A mower deck hangs between the tracks of a remote-controlled carrier. This part is its roof and sides. Measure from the point midway between the two spindles, on the top face.

- The tracks' inner edges are 1,000 mm apart.
- Spindles: 75 mm ahead and 234 mm left; 75 mm behind and 234 mm right. The blades sweep 480 mm, with their edges 82 mm below the top face.
- Each motor sits on an 8 mm pad welded on top, which locates it: pilot 80 mm, four M8 screws on 158 mm, at 45 degrees to the direction of travel.
- Soles are welded under the sides' lower edges. They run level from 345 mm ahead to 215 mm behind, then rise at 20 degrees in front and 10 degrees behind, so that the ground can lift the deck.
- Grass enters at the front.
- Stones fly inside. Baffles welded under the roof, half a ring ahead of both blades and half a ring behind them, reach 92 mm below the top face and stop what flies forwards or back.
- 100 a year.

The roof must be wide enough for the blades and still pass between the tracks. The blades reach 474 mm each side. I put the outer faces at 488 mm, which leaves 11 mm inside to the blade tips and 12 mm outside to each track. The soles stand out 3 mm further, so they pass the tracks with 9 mm.

It is one sheet of 3 mm S355, laser-cut and folded, 975 mm long. A pressed shell would need a large tool for 100 a year.

The sides fold down 92 mm, 10 mm below the blades' edges, to catch what they throw sideways; the baffles catch the rest. Their lower edges follow the soles, with rounded corners where the slopes begin, since the soles bend there. The front has no flange, so standing grass comes in. The rear edge turns down about 31 mm, only to stiffen it, with round reliefs at the two corners.

The spindle holes are 84 mm and the screw holes 11 mm. Both are wider than the motors need, so the pads alone set their position.

The part in build123d (millimetres):

```python
"""Deck. The low end (-x) is the front, -y is its left side; the point midway between the spindles, on the top face, is at (385, 0, 0)."""

from functools import cache
from math import cos, radians, sin, tan
from build123d import *

SKIN = 3
PLATE = 6
BEND = 2  # inside radius of a bend, in thicknesses
CLEAR = {3: 3.4, 4: 4.5, 5: 5.5, 6: 6.6, 8: 9, 10: 11, 12: 13.5, 16: 17}
DECK_X0 = -140
DECK_X1 = 835
DECK_Y = 488
SKIRT_H = 92
SPINDLES = ((310, -234), (460, 234))
FRONT_RAMP, REAR_RAMP, FLAT_XS = 20, 10, (40, 600)  # the ground lifts the deck by these slopes, and its skirts are level between them
DECK_FLANGE = 22
MOWER_PCD = 158
MOWER_PILOT = 80


def polar(r, angle, about=(0, 0)):
    return about[0] + r * cos(radians(angle)), about[1] + r * sin(radians(angle))


def circle_of(pcd, count, start=0):
    return [polar(pcd / 2, start + 360 * k / count) for k in range(count)]


def fold(sheet, a, b, angle, t, bend=BEND):
    """Adds a bend along the edge a to b of a sheet that lies on that plane, with its metal to the left. Gives the plane of the flange: x from b to a, y away from the bend."""
    start, end, up = sheet.from_local_coords(a), sheet.from_local_coords(b), sheet.z_dir
    axis = Axis(end + up * ((bend + 1) * t if angle > 0 else -bend * t), (start - end) * (1 if angle > 0 else -1))
    revolve(Face(Wire.make_polygon([start, end, end + up * t, start + up * t])), axis, abs(angle))
    root, across, normal = (Vector(Vertex(end + v).rotate(axis, abs(angle))) for v in (Vector(), start - end, up))
    return Plane(root, across - root, normal - root)


def holes(places, d, depth=None):
    with Locations(*places):
        Hole(d / 2, depth)


def skirt_edge(ahead, behind):
    """The skirts' lower edge as (x, height under the deck's top), with the ramps carried so far on."""
    front, rear = FLAT_XS
    return [(front - ahead, ahead * tan(radians(FRONT_RAMP)) - SKIRT_H), (front, -SKIRT_H), (rear, -SKIRT_H), (rear + behind, behind * tan(radians(REAR_RAMP)) - SKIRT_H)]


@cache
def make_deck():
    turn, sheet = (BEND + 1) * SKIN, Plane.XY.offset(-SKIN)
    x1, y = DECK_X1 - turn, DECK_Y - turn
    length = x1 - 4 - DECK_X0
    edge = [(x - DECK_X0, -z - turn) for x, z in skirt_edge(FLAT_XS[0] - DECK_X0, x1 + 5 - FLAT_XS[1])]
    skirt = [(0, 0), (length, 0), (length + 9, 9), *edge[::-1]]
    with BuildPart() as part:
        with BuildSketch(sheet):
            Polygon((DECK_X0, -y), (x1, -y), (x1, y), (DECK_X0, y), align=None)
            with Locations((x1, -y), (x1, y)):
                Circle(4, mode=Mode.SUBTRACT)
        extrude(amount=SKIN)
        for a, b, corners in (((x1 - 4, y), (DECK_X0, y), skirt), ((DECK_X0, -y), (x1 - 4, -y), [(length - u, v) for u, v in skirt[::-1]])):
            with BuildSketch(fold(sheet, a, b, -90, SKIN)) as flange:
                Polygon(*corners, align=None)
                fillet(flange.vertices().group_by(Axis.Y)[-1], BEND * PLATE + 2)  # the sole's bends lie here
            extrude(amount=SKIN)
        with BuildSketch(fold(sheet, (x1, 4 - y), (x1, y - 4), -90, SKIN)):  # the rear flange only stiffens it
            Polygon((0, 0), (2 * y - 8, 0), (2 * y + 1, 9), (2 * y + 1, DECK_FLANGE), (-9, DECK_FLANGE), (-9, 9), align=None)
        extrude(amount=SKIN)
        with Locations(*SPINDLES):
            Hole(MOWER_PILOT / 2 + 2)
            holes(circle_of(MOWER_PCD, 4, 45), CLEAR[8] + 2)
    return part.part


result = make_deck()
```
